- It carries the nod of a toy's head back to its tail lever, pushing and pulling about once a second.
- Datum: centre of the front eye; x left, y rearward, z up, mm.
- Front eye: Ø1.6 hole along x, in a tab 1.2 thick. It swings 3.6 mm forward and back.
- Rear eye: Ø1.6 hole at (8.7, 86, -1.5), in an arm 1.2 thick. Its axis is upright, leaning back 10°. It swings 20° each way on a radius of 9.3 mm.
- The gearbox's top lies at z -2.8 as far back as y 34, then curves down. A screw ear rises from it to z 11.7, at x 0.9 to 2.5 and y 25.8 to 34.2.
- Load: 0.2 N in use, up to 9 N either way if the tail is held.
- It must stay in both eyes without further pieces; the levers can be threaded on before they are mounted.
- Indoors, 100,000 a year.

The eyes stand at right angles to each other and both turn, so a moulded rod would need two different joints. A bent wire does it with a Z at each end: it threads through the hole and can't come out once the levers are mounted.

Pushing is the hard case. Over some 86 mm, a stainless wire of 1.2 mm buckles at π² × 190,000 × 0.102 / 86² = 26 N, nearly three times the 9 N. At 1.0 mm it would be 12 N, which leaves too little for a wire that is never quite straight.

The bends have a radius of 1.3 mm, with 0.9 to 1.3 mm of straight wire between them, about the thickness of the tabs. The 0.4 mm of play in each eye lets the wire tilt as the tail swings. The front Z lies flat, so it keeps clear of the gearbox's top; the rear one stands upright along its eye. The front Z also sets the wire 1.9 mm to the left, which takes it past the gearbox's ear: 0.8 mm clear in mid-swing, 0.4 mm at the rear end of the stroke. If the Z slides to the right in its eye, by up to some 0.6 mm, the wire can brush the ear lightly.

CAD program (build123d, mm):

```python
"""Tail wire. Drawn from the toy's origin: the front eye's centre, the brief's datum, lies at (0.6, 0, 77.5). The axes run the same way."""

import math
from build123d import *

NECK = (0, 103)
WIRE_EYE = (0, -25.5)
TAIL_AT = (86, 76)
TAIL_LEAN = 10
TAIL_ARM = 9.3
WIRE_D = 1.2
WIRE_BEND = 1.3
WIRE_TAB = 1.2
TAIL_PLACE = Pos(0, *TAIL_AT) * Rot(-TAIL_LEAN, 0, 0)


def wire_corners():
    """A Z bend through the neck lever's tab, and one through the tail lever's arm."""
    y, z, step = NECK[0] + WIRE_EYE[0], NECK[1] + WIRE_EYE[1], WIRE_TAB / 2 + WIRE_BEND
    front = [Vector(WIRE_TAB / 2 + across, y + back, z) for across, back in ((-step, -4), (-step, 0), (step, 0))]
    return front + [(TAIL_PLACE * Pos(TAIL_ARM, back, up)).position for back, up in ((0, step), (0, -step), (4, -step))]


corners = wire_corners()
with BuildPart() as wire:
    edges, last = [], corners[0]
    for a, b, c in zip(corners, corners[1:], corners[2:]):
        into, out = (b - a).normalized(), (c - b).normalized()
        lead = WIRE_BEND * math.tan(math.radians(into.get_angle(out)) / 2)
        edges += [Edge.make_line(last, b - into * lead), Edge.make_tangent_arc(b - into * lead, into, b + out * lead)]
        last = b + out * lead
    with BuildSketch(Plane(corners[0], z_dir=corners[1] - corners[0])):
        Circle(WIRE_D / 2)
    sweep(path=Wire([*edges, Edge.make_line(last, corners[-1])]))

result = wire.part
```
